- Holds one side of a robot's acrylic cover (under 3 kg) down on the frame. Two per robot, 100 a year.
- Datum: y outward from the inner face of a batten inside the cover, x from the middle.
- Batten: acrylic, 10 square and 280 long, y 0 to 10. The cover's wall stands beside it, y 10 to 13. Both end at the same height, 3 above the frame's rail.
- Rail: flat top from y 13 to 53, with M4 nuts in a slot at y 23. They can stand anywhere from x −130 to 130.
- Load: 150 N down through batten and wall, when someone hits a stop button on the roof.
- The screws must be reachable from outside with the cover on, and are undone for every service.

The cover's wall stands just inboard of the rail, so something flat must reach from under the batten out to the slot. The 3 mm gap gives the thickness. Acrylic is the natural choice, because it cements to the acrylic batten.

The strip is 280 × 40 mm, as long as the batten for a full glue line. Two 4.5 mm holes lie 23 mm from its inner edge, over the slot. That is 10 mm outside the wall, enough for a washer and a key. They are 250 mm apart, near the ends, so that the cover can't rock.

Pressed down, the inner edge overhangs the rail. If all 150 N came through the batten's middle, 8 mm inside the rail, the stress would be 150 × 8 / (280 × 3² / 6) = 3 MPa, which acrylic carries easily.

It is cut by laser from sheet, with 2 mm corners. It is symmetrical, so one shape serves both sides.

The part in FreeCAD (millimetres):

```python
"""Box foot. y runs outward from the batten's inner edge."""

import FreeCAD as App
import Part
from FreeCAD import Vector

SIDES = (-1, 1)
CLEAR = {3: 3.4, 4: 4.5, 5: 5.5, 6: 6.6, 8: 9}
SMALL = 20
CROSS_L = 360
SIDE_Y = CROSS_L / 2 + SMALL
BOX_W = 360
WALL_T = 3
CUT_R = 2
STRIP = 10
FOOT_L, FOOT_W = 280, 40
FOOT_SCREW_X, FOOT_SCREW_Y = 125, SIDE_Y - SMALL / 2
INSIDE = BOX_W / 2 - WALL_T


def holes(shape, points, d):
    """Round holes through the sheet."""
    return shape.cut([Part.makeCylinder(d / 2, WALL_T + 2, Vector(x, y, -1)) for x, y in points])


foot = Part.makeBox(FOOT_L, FOOT_W, WALL_T, Vector(-FOOT_L / 2, 0, 0))
corners = [e for e in foot.Edges if e.BoundBox.ZLength > WALL_T / 2]
foot = foot.makeFillet(CUT_R, corners)
foot = holes(foot, [(s * FOOT_SCREW_X, FOOT_SCREW_Y - INSIDE + STRIP) for s in SIDES], CLEAR[4])

result = foot
Part.show(result)
```
